Datum: middle of the sealing face; x right seen from the front, y rearward, z up.

- Spreads coolant over 65 tubes, which stand up to z 5 within x ±321, y ±8.
- Foot: enters a groove 678 x 42.5, corner radius 10.5. Tabs close over it at z 2, reaching in to 673.4 x 37.9. Each end has two, 7 wide at y ±5, with their tops at z 4.
- Mounting pins, upward: 11 x 19 from z 28.5, x ±306; 96 N sideways each.
- Inlet hose 28: x -148, z 22.5, to y 60.
- Small bayonet cap: bore 31, rim 41, seat 15.5 down; centre x -201, y -23.5, rim at z 68. Overflow hose 8, rearward.
- M6 fan bolts, face y 32: x -269, z 23; x -100, 72, 236, z 18.
- 145 kPa, glycol at 120 °C.
- Moulding machines inject at 150 MPa at most.
- 30,000 a year.

So many fixed points on one vessel call for a single moulding, in PA6-GF30 with a 2.5 mm wall. Slides form the neck and the rear features.

The hose stub reaches z 36.5, so the roof stands that high over it. From x -106 to 8 it falls to 19.5, since less flow remains. The hump's side wall, fixed at the roof and propped at the foot, sees 0.145 x 35² x 6 / (8 x 2.5²) = 21 MPa.

Pins are cored to keep their wall even, with crossed ribs beneath. The overflow nipple opens at z 56, above the cap's seat at 52.5. With ramps alone, the cap's ears run straight into the gaps as it is turned off, and a hot tank can throw it and scald. So each gap has a catch on the side where the ramp begins, hanging 1.2 mm below the rim, and the cap must be pushed down to come off; locked ears sit 1.5 mm down, so they can pass it. The catch is 4 mm wide, from the neck's middle, where the slides part, to the gap; a narrower one would leave an undercut. That the cap vents at this catch is still to be tried. Each fan boss has a slot for a square M6 nut, which is staked in.

The gate sits on a small lug at one end of the foot, clear of the sealing face. The melt then runs 673 / 2.5 = 269 wall thicknesses, at an estimated 134 MPa, so filling must be proved.

The part in CadQuery (millimetres):

```python
"""Top tank."""

from math import cos, radians, sin, tan
import cadquery as cq

PITCH = 10
HEADER_L, HEADER_H, TAB_W = 682, 8, 7
HEADER_W, HEADER_R = 46.5, 12.5
PLATE = 2
TAB_R, TAB_REACH = 0.4, 4.3
GASKET_SET = 2
FOOT_Z = PLATE + GASKET_SET
FOOT_H = HEADER_H - PLATE - FOOT_Z
FOOT_IN = PLATE + 0.2
WALL_IN = TAB_REACH + 0.3
WALL, DRAFT, PAD_DRAFT, CORE_DRAFT = 2.5, 1.5, 1, 0.6
TANK_L, TANK_W, TANK_R = HEADER_L - 2 * WALL_IN, HEADER_W - 2 * WALL_IN, HEADER_R - WALL_IN
GATE_W, GATE_H, GATE_CLEAR = 3.5, 2, 0.5  # the gate's lug on the foot, as high as the end tabs and clear behind them
GATE_X, GATE_Y = FOOT_IN - HEADER_L / 2, (PITCH + TAB_W + GATE_W) / 2 + GATE_CLEAR
KNEE_R, PAD_CORNER, PAD_EDGE, PAD_PROUD = 9, 1.8, 0.7, 0.2
STUB_D, STUB_BEAD, STUB_STOP, STUB_END = 28, 29.8, 33, 60  # for 28 mm hose
BOSS_W, BOSS_UP, BOSS_DIP = 18.5, 8.5, 2  # fan bosses
BOSS_FRONT, BOSS_BACK, BOSS_DOWN, BOSS_GUSSET, NUT_SEAT = 13, 32, 7.5, 6, 29
NUT_AF = 10
NUT_T = 5
NUT_PLAY = 0.3
BOLT_HOLE = 6.6
STAKE_W, STAKE_DENT, STAKE_H = 3, 1.2, 1.2  # a hot punch dents each ear and spreads a lug over the nut
LOW_H, HUMP_H = 19.5, 36.5
TOP_LINE = [(-TANK_L / 2, LOW_H), (-256, LOW_H), (-238, HUMP_H), (-106, HUMP_H), (8, LOW_H), (TANK_L / 2, LOW_H)]
TOP_PIN_X, TOP_PIN_D, TOP_PIN_L, BLOCK_L, BLOCK_H = 306, 11, 19, 37, 28.5
RIB_T, RIB_H = 2, 8.5  # a cross of ribs under each upper pin
NECK_X, NECK_Y, NECK_H = -201, -23.5, 68
NECK_PAD_L, NECK_PAD_H, PEDESTAL_L, PEDESTAL_BACK = 59, 37, 36, -3.5
TOP_PADS = [(-TOP_PIN_X, BLOCK_L, BLOCK_H), (TOP_PIN_X, BLOCK_L, BLOCK_H), (NECK_X, NECK_PAD_L, NECK_PAD_H), (185, 43, 20.5)]  # x, length, height
LABEL_X, LABEL_L, LABEL_W, LABEL_H = 124, 32, 19, 0.7
PIP_X, PIP_D, PIP_H = -154, 8, 2
RIM_D, RIM_T, CUP_D, CUP_H, CUP_CONE, BARREL_D, CHIN_H, CHIN_ANGLE = 41, 2.5, 37, 16, 4, 25, 21, 38
CAP_BORE, SEAT_DEPTH, EAR_GAP, EAR_ANGLE, RAMP, EAR_STOP = 31, 15.5, 12, 30, 1.5, 2  # small bayonet radiator cap, 108 kPa
CATCH = 1.2  # hangs below the rim beside each gap; less than RAMP, so that the ears can be pushed past
NIPPLE_D, NIPPLE_BORE, NIPPLE_H, NIPPLE_END = 8, 4.5, 56, 16  # for 8 mm hose, above the seat and below the cap's ears
INLET = (-148, 22.5)  # x, height
TOP_BOSSES = [(-269, 23), (-100, 18), (72, 18), (236, 18)]  # x, height of the nut
UP = (True, True, False)


def rearward(part, x, z):
    """Turn a part's z to the rear and put it in its place."""
    return part.rotate((0, 0, 0), (1, 0, 0), -90).translate((x, 0, z))


def turned(*points):
    """A solid of revolution about z, from (radius, z)."""
    return cq.Workplane("XZ").polyline(points).close().revolve(360, (0, 0, 0), (0, 1, 0))


def block(length, width, height, taper):
    """A square-cornered block that narrows upward."""
    return cq.Workplane("XY").rect(length, width).extrude(height, taper=taper)


def hanging(length, width, height, taper):
    """A square-cornered block that narrows downward from z = 0."""
    return block(length, width, height, taper).rotate((0, 0, 0), (1, 0, 0), 180)


def pad(length, width, height, corner=PAD_CORNER, edge=PAD_EDGE):
    outline = cq.Sketch().rect(length, width).vertices().fillet(corner)
    return (
        cq.Workplane("XY")
        .placeSketch(outline)
        .extrude(height, taper=PAD_DRAFT)
        .faces(">Z")
        .edges()
        .fillet(edge)
    )


def tank_form(line, pads, inset):
    """A tank's outside (inset 0) or its room (inset WALL), under a roof line, with square-edged pads."""
    lean = tan(radians(DRAFT))
    roof = [(line[0][0] + line[0][1] * lean, line[0][1]), *line[1:-1], (line[-1][0] - line[-1][1] * lean, line[-1][1])]
    below = 10
    points = [(TANK_L / 2 + below * lean, -below), *reversed(roof), (-TANK_L / 2 - below * lean, -below)]
    side = cq.Wire.makePolygon([cq.Vector(x, TANK_W, z) for x, z in points], close=True)
    side = side.fillet2D(KNEE_R, [v for v in side.Vertices() if v.Z > 0])
    if inset:
        side = side.offset2D(-inset)[0]

    half, low, high = TANK_W / 2 - inset, -2 * below, 2 * HUMP_H
    section = (
        cq.Workplane("YZ", origin=(-TANK_L, 0, 0))
        .polyline([(-half + low * lean, low), (half - low * lean, low), (half - high * lean, high), (-half + high * lean, high)])
        .close()
        .extrude(2 * TANK_L)
    )
    form = (
        cq.Workplane("XZ")
        .newObject([side])
        .toPending()
        .extrude(2 * TANK_W)
        .intersect(section)
        .faces("<Y or >Y")
        .edges()
        .filter(lambda e: e.Center().z > 0)
        .fillet(TANK_R - inset)
        .cut(cq.Workplane("XY", origin=(0, 0, low)).box(2 * TANK_L, 2 * TANK_W, -low, centered=UP))
    )
    for x, length, height in pads:
        width = TANK_W - 2 * inset + (-PAD_PROUD if inset else 2 * PAD_PROUD)
        form = form.union(pad(length - 2 * inset, width, height - inset).translate((x, 0, 0)))
    return form


def foot():
    """The ledge under the tabs. A lug at one end takes the gate, above the header's rim and away from the gasket."""
    ledge = pad(HEADER_L - 2 * FOOT_IN, HEADER_W - 2 * FOOT_IN, FOOT_H, HEADER_R - FOOT_IN, TAB_R)
    length = WALL_IN + WALL / 2 - FOOT_IN
    lug = block(length, GATE_W, TAB_R + GATE_H, PAD_DRAFT)
    return ledge.union(lug.translate((GATE_X + length / 2, GATE_Y, FOOT_H - TAB_R)))


def pin(d, length):
    """A mounting pin, cored from its tip."""
    r, lean = d / 2, length * tan(radians(PAD_DRAFT))
    return turned((0, -1), (r, -1), (r, 0), (r - lean, length - 1), (r - lean - 0.8, length), (r - WALL, length), (r - WALL - lean, 0), (0, 0))


def stub():
    """A hose stub along z, with a shoulder that stops the hose and a bead that keeps it on."""
    r, bead, root = STUB_D / 2, STUB_BEAD / 2, TANK_W / 2 - TANK_R - 1
    return turned((0, root), (bead + 0.5, root), (bead + 0.1, STUB_STOP), (r, STUB_STOP), (r, STUB_END - 7), (bead, STUB_END - 6),
                  (bead, STUB_END - 4), (r - 0.5, STUB_END), (0, STUB_END))


def bore(d, start, end):
    """A core pin's hole along z, widening toward its end."""
    return turned((0, start), (d / 2, start), (d / 2 + (end - start) * tan(radians(CORE_DRAFT)), end), (0, end))


def stub_bore():
    return bore(STUB_D - 2 * WALL - 0.5, TANK_W / 2 - TANK_R - WALL, STUB_END)


def fan_boss(staked):
    """Two ears and a back plate round a slot for a square nut, whose middle is at z = 0; two gussets carry it."""
    low, floor = -BOSS_DOWN - BOSS_GUSSET, -NUT_AF / 2
    thick = BOSS_BACK - BOSS_FRONT
    boss = (
        block(BOSS_W, thick, BOSS_UP - low, PAD_DRAFT)
        .faces(">Z")
        .edges()
        .fillet(1.5)
        .translate((0, BOSS_BACK - thick / 2, low))
    )
    boss = boss.cut(
        cq.Workplane("YZ", origin=(-BOSS_W, 0, 0))
        .polyline([(BOSS_FRONT, low), (BOSS_BACK, low), (BOSS_BACK, -BOSS_DOWN)])
        .close()
        .extrude(2 * BOSS_W)
    )
    boss = boss.cut(
        block(BOSS_W - 2 * WALL, 2 * BOSS_GUSSET, thick, PAD_DRAFT)
        .rotate((0, 0, 0), (1, 0, 0), 90)
        .translate((0, BOSS_BACK, low))
    )
    slot = [(NUT_AF + NUT_PLAY, NUT_SEAT, NUT_T + NUT_PLAY), (BOLT_HOLE + 1, NUT_SEAT - 1, NUT_T + 2), (NUT_AF + 1, NUT_SEAT - NUT_T - 2, BOSS_FRONT)]
    widening = 2 * (BOSS_UP - floor) * tan(radians(CORE_DRAFT))
    for width, y, depth in slot:
        core = hanging(width + widening, depth + widening, BOSS_UP - floor, CORE_DRAFT)
        boss = boss.cut(core.translate((0, y - depth / 2, BOSS_UP)))
    boss = boss.cut(
        cq.Workplane("XY", origin=(0, NUT_SEAT, BOSS_UP - BOSS_DIP)).box(NUT_AF + 1, 2 * NUT_T + 6, BOSS_DIP, centered=UP)
    )
    boss = boss.cut(cq.Workplane("XZ", origin=(0, BOSS_BACK, 0)).circle(BOLT_HOLE / 2).extrude(NUT_T))
    if staked:
        for side in (-1, 1):
            dent = cq.Workplane("XY", origin=(side * NUT_AF / 2, NUT_SEAT - NUT_T / 2, NUT_AF / 2))
            boss = boss.cut(dent.box(2 * STAKE_DENT, STAKE_W, BOSS_UP, centered=UP))
            boss = boss.union(dent.box(2 * STAKE_DENT, STAKE_W, STAKE_H, centered=UP))
    return boss


def above_chin(inset):
    """The space above the neck's sloping floor: above its underside (inset 0) or its upper side (inset WALL)."""
    slope = cq.Plane((0, -TANK_W / 2 - NECK_Y, CHIN_H), (1, 0, 0), (0, sin(radians(CHIN_ANGLE)), cos(radians(CHIN_ANGLE))))
    return cq.Workplane(slope).workplane(offset=inset).box(4 * NECK_H, 4 * NECK_H, 2 * NECK_H, centered=UP)


def ear_gaps():
    """Where the cap's two ears pass the rim."""
    depth = RIM_T + RAMP + EAR_STOP
    top = cq.Workplane("XY", origin=(0, 0, NECK_H))
    return (
        top.rect(RIM_D + 4, EAR_GAP)
        .extrude(-depth)
        .rotate((0, 0, 0), (0, 0, 1), EAR_ANGLE)
        .cut(cq.Workplane("XY", origin=(0, 0, NECK_H)).circle(CUP_D / 2).extrude(-depth))
    )


def neck():
    """Barrel, cup and rim; under the rim two ramps draw the cap down and end in its stops, and two catches keep it from turning off unpushed."""
    cup, under, r = NECK_H - CUP_H, NECK_H - RIM_T, RIM_D / 2
    side = [(BARREL_D / 2, 0), (BARREL_D / 2, cup - CUP_CONE), (CUP_D / 2, cup)]
    ramp = (
        cq.Workplane("XZ")
        .polyline([(-0.7 * r, under), (-0.7 * r, under - RAMP - EAR_STOP), (-0.55 * r, under - RAMP - EAR_STOP), (-0.55 * r, under - RAMP),
                   (-0.2 * r, under - RAMP), (0.9 * r, under)])
        .close()
        .extrude(r)
        .intersect(cq.Workplane("XY").circle(r).extrude(NECK_H))
    )
    # From the slides' parting at y = 0 into the gap, which trims it
    catch = (
        cq.Workplane("XY", origin=(0, 0, under - CATCH))
        .box(2 * r, EAR_GAP / 2, CATCH, centered=False)
        .intersect(cq.Workplane("XY").circle(r).extrude(NECK_H))
    )
    bridge = (
        cq.Workplane("XZ")
        .polyline([*side, *[(-x, z) for x, z in reversed(side)]])
        .close()
        .extrude(NECK_Y + TANK_W / 2 - WALL)
    )
    return (
        turned((0, 0), *side, (CUP_D / 2, under), (r, under), (r, NECK_H - 0.5), (r - 0.5, NECK_H), (0, NECK_H))
        .union(bridge)
        .intersect(above_chin(0))
        .union(ramp)
        .union(ramp.rotate((0, 0, 0), (0, 0, 1), 180))
        .union(catch)
        .union(catch.rotate((0, 0, 0), (0, 0, 1), 180))
        .cut(ear_gaps())
    )


def neck_bore():
    seat, r = NECK_H - SEAT_DEPTH, BARREL_D / 2 - WALL
    room = turned((0, 0), (r - seat * tan(radians(CORE_DRAFT)), 0), (r, seat), (CAP_BORE / 2 - 0.2, seat), (CAP_BORE / 2, NECK_H), (0, NECK_H))
    return room.intersect(above_chin(WALL))


def top_form(inset):
    form = tank_form(TOP_LINE, TOP_PADS, inset)
    half, depth = PEDESTAL_L / 2 - inset, TANK_W / 2 - 1 + PEDESTAL_BACK - 2 * inset
    back_half = half - depth * tan(radians(PAD_DRAFT))
    pedestal = (
        cq.Workplane("XY", origin=(NECK_X, PEDESTAL_BACK - inset, HUMP_H - WALL))
        .polyline([(-half, -depth), (half, -depth), (back_half, 0), (-back_half, 0)])
        .close()
        .extrude(NECK_H - CUP_H - HUMP_H + WALL - 1.6 * inset, taper=PAD_DRAFT)
    )
    form = form.union(pedestal)
    if inset:
        for length, width in ((BLOCK_L - WALL, RIB_T), (RIB_T, TANK_W - WALL)):
            rib = hanging(length, width, RIB_H, CORE_DRAFT)
            for x in (-TOP_PIN_X, TOP_PIN_X):
                form = form.cut(rib.translate((x, 0, BLOCK_H - WALL)))
    return form


staked = True

r = NIPPLE_D / 2
tank = top_form(0).union(foot())
for x in (-TOP_PIN_X, TOP_PIN_X):
    tank = tank.union(pin(TOP_PIN_D, TOP_PIN_L).translate((x, 0, BLOCK_H)))
tank = tank.union(cq.Workplane("XY", origin=(LABEL_X, 0, LOW_H)).box(LABEL_L, LABEL_W, 2 * LABEL_H))
pip = turned((0, 0), (PIP_D / 2, 0), (PIP_D / 2 - WALL, PIP_H), (0, PIP_H))
tank = tank.union(pip.translate((PIP_X, 0, HUMP_H)))
tank = tank.union(neck().translate((NECK_X, NECK_Y, 0)))
nipple = turned((0, NECK_Y), (r + 0.5, NECK_Y), (r, NIPPLE_END), (0, NIPPLE_END))
tank = tank.union(rearward(nipple, NECK_X, NIPPLE_H))
tank = tank.union(rearward(stub(), *INLET))
boss = fan_boss(staked)
for x, z in TOP_BOSSES:
    tank = tank.union(boss.translate((x, 0, z)))

tank = tank.cut(top_form(WALL))
tank = tank.cut(neck_bore().translate((NECK_X, NECK_Y, 0)))
tank = tank.cut(rearward(bore(NIPPLE_BORE, NECK_Y, NIPPLE_END), NECK_X, NIPPLE_H))
tank = tank.cut(rearward(stub_bore(), *INLET))

result = tank
```
